Between a vacuum pump and its motor we need a carrier that holds the motor in line with the pump and leaves room for the coupling.

The pump's cover is z = 0. It has a Ø166 recess, 3 deep, and four M10 threads on Ø215, at 45° to the vertical, 19 deep. The motor's face must lie at z = 168. It is a standard IEC flange: Ø250, spigot Ø180 × 4, four holes for M12 on Ø215 at the same angles. The motor weighs 31 kg, centred about 150 mm behind its face.

Inside stand a clamp ring with its screws, Ø155 up to z = 23, and the coupling, Ø132 at most from there on. A guard hoop, Ø175.6, must sit inside from z = 14 to 158, with two M5 screws at the bottom, at z = 45 and 125. Fitters have to reach the M10 screws from the side. The motor flange needs an M8 earth point. 300 a year, indoors.

Two flanges joined by struts give alignment and open sides. At 300 a year this is a sand casting, in plain cast iron: the load is small and iron damps the motor's vibration. The spigot and both registers are then turned.

At the pump a Ø165.9 spigot, 2.5 mm long, enters the recess. At the motor a Ø180.12 recess, 5 mm deep, takes the motor's spigot without bottoming.

Four struts, 39 mm wide and at least 12 thick, stand at top, bottom and sides. The flange screws lie at 45°, so each can be reached through a window. The motor's weight gives 31 × 9.81 × 0.3 = 91 N m where the struts leave the pump flange. As push and pull in the top and bottom struts, that is about 1 MPa; the side struts, bent by the weight itself, see about 3 MPa.

The bore is Ø176 for the guard, which rests on a shoulder at z = 14; below it Ø156 clears the clamp ring. The bottom strut has the guard's two M5 threads. The 15 mm motor flange is tapped for M12, and for the M8 earth screw.

The part in OpenSCAD (millimetres):

```openscad
// Lantern.

$fn = 96;
FN_LARGE = 192;  // for the large turned faces
eps = 0.01;

BREAK = 0.5;
SMALL_BLEND = 3;
SPIGOT_PLAY = 0.1;  // off the recess in the pump's cover, which centres the lantern
CLEAR_M10 = 11;
COVER_DRAFT = 1.5;
RECESS_D = 166;
RECESS = 3;
LANTERN_L = 168;
LANTERN_FOOT = 18;
LANTERN_HEAD = 15;
LANTERN_BORE = 176;
STRUT_W = 39;
STRUT_R = 101;
FOOT_BORE = 156;
LANTERN_SPIGOT = 2.5;
SCREW_PAD_D = 22;
SCREW_PAD_H = 3;
EARTH_R = 114;
EARTH_DOWN = 3;
GUARD_AT = 14;
GUARD_SCREWS = [45, 125];
B5_D = 250;
B5_PCD = 215;
B5_SPIGOT = 180;
B5_SPIGOT_H = 4;
B5_PLAY = 0.12;  // the lantern's recess is E8

r = B5_D / 2;
head = LANTERN_L - LANTERN_HEAD;

function xy(p) = [p[0], p[1]];

// The arc of radius r that rounds corner b between its neighbours a and c.
function fillet(a, b, c, r, steps = 10) =
    let (u = (a - b) / norm(a - b),
         v = (c - b) / norm(c - b),
         half = acos(u * v) / 2,
         sweep = 180 - 2 * half,
         centre = b + (u + v) / norm(u + v) * r / sin(half),
         from = b + u * r / tan(half) - centre,
         to = b + v * r / tan(half) - centre)
    [for (k = [0:steps])
        centre + (from * sin(sweep * (1 - k / steps)) + to * sin(sweep * k / steps)) / sin(sweep)];

// A polygon through corners [u, v]. A third item is the corner's radius.
module outline(points) {
    n = len(points);
    polygon([for (i = [0:n - 1])
        each len(points[i]) == 2
            ? [points[i]]
            : fillet(xy(points[(i + n - 1) % n]), xy(points[i]), xy(points[(i + 1) % n]), points[i][2])]);
}

// The corners of an outline that is the same on both sides of u = 0.
function mirrored(half) = concat(half, [for (i = [len(half) - 1:-1:0])
    let (p = half[i]) len(p) == 3 ? [-p[0], p[1], p[2]] : [-p[0], p[1]]]);

// Revolves a half section of [radius, z] about Z.
module turn(points) {
    rotate_extrude($fn = FN_LARGE) outline(points);
}

module bore(d, z0, z1) {
    translate([0, 0, z0]) cylinder(d = d, h = z1 - z0);
}

// Places on a circle; they straddle the axes.
module bolt_circle(pcd, count) {
    for (k = [0:count - 1])
        rotate([0, 0, (k + 0.5) * 360 / count]) translate([pcd / 2, 0, 0]) children();
}

// Breaks the edge of a rim of that diameter.
module break_rim(d) {
    r = d / 2;
    turn([[r - 2 * BREAK, BREAK], [r + BREAK, BREAK], [r + BREAK, -2 * BREAK]]);
}

module struts() {
    waist = (LANTERN_FOOT + head) / 2;
    h = STRUT_W / 2;
    half = [[h + 5, LANTERN_FOOT - 1], [h + 5, LANTERN_FOOT], [h, LANTERN_FOOT, 4],
            [h, head, 4], [h + 5, head], [h + 5, head + 1]];
    intersection() {
        turn([[0, LANTERN_FOOT - 1], [STRUT_R + 5, LANTERN_FOOT - 1], [STRUT_R + 5, LANTERN_FOOT],
              [STRUT_R + 1, LANTERN_FOOT, 2.5], [STRUT_R - 1, waist], [STRUT_R + 1, head, 2.5],
              [STRUT_R + 5, head], [STRUT_R + 5, head + 1], [0, head + 1]]);
        for (side = [0, 90])
            rotate([90, 0, side]) linear_extrude(2 * r, center = true) outline(mirrored(half));
    }
}

module screw_pad() {
    pad = SCREW_PAD_D / 2;
    lean = atan(0.5 / SCREW_PAD_H);
    rotate_extrude()
        outline([[0, -1], [pad + 3, -1], [pad + 3, 0], [pad + 0.5, 0, 2],
                 [pad + BREAK * sin(lean), SCREW_PAD_H - BREAK * cos(lean)],
                 [pad - BREAK, SCREW_PAD_H], [0, SCREW_PAD_H]]);
}

// Two flanges and four struts, still without the bore.
module lantern_casting() {
    spigot = (RECESS_D - SPIGOT_PLAY) / 2;
    turn([[0, -LANTERN_SPIGOT], [spigot - BREAK, -LANTERN_SPIGOT], [spigot, -LANTERN_SPIGOT + BREAK],
          [spigot, 0], [r, 0],
          [r - tan(COVER_DRAFT) * LANTERN_FOOT, LANTERN_FOOT, SMALL_BLEND], [0, LANTERN_FOOT]]);
    struts();
    turn([[0, head], [r, head, SMALL_BLEND], [r, LANTERN_L], [0, LANTERN_L]]);
    translate([0, 0, LANTERN_FOOT]) bolt_circle(B5_PCD, 4) screw_pad();
}

a = LANTERN_BORE / 2;
foot = FOOT_BORE / 2;
b5 = (B5_SPIGOT + B5_PLAY) / 2;  // IEC 60072 flange FF215
floor_z = LANTERN_L - B5_SPIGOT_H - 1;

difference() {
    lantern_casting();
    turn([[0, -RECESS], [foot, -RECESS], [foot, GUARD_AT], [a, GUARD_AT], [a, floor_z - 2],
          [a + 1, floor_z], [b5, floor_z], [b5, LANTERN_L - BREAK], [b5 + BREAK, LANTERN_L],
          [b5 + BREAK, LANTERN_L + eps], [0, LANTERN_L + eps]]);
    rotate([180, 0, 0]) break_rim(B5_D);
    translate([0, 0, LANTERN_L]) break_rim(B5_D);
    bolt_circle(B5_PCD, 4) {
        bore(CLEAR_M10, -eps, LANTERN_FOOT + SCREW_PAD_H + eps);
        bore(12, head - eps, LANTERN_L + eps);
    }
    translate([-EARTH_R, -EARTH_DOWN, LANTERN_L]) bore(8, -LANTERN_HEAD - eps, eps);
    for (z = GUARD_SCREWS)
        translate([0, -LANTERN_BORE / 2, z]) rotate([-90, 0, 0]) bore(5, -20, 1);
}
```
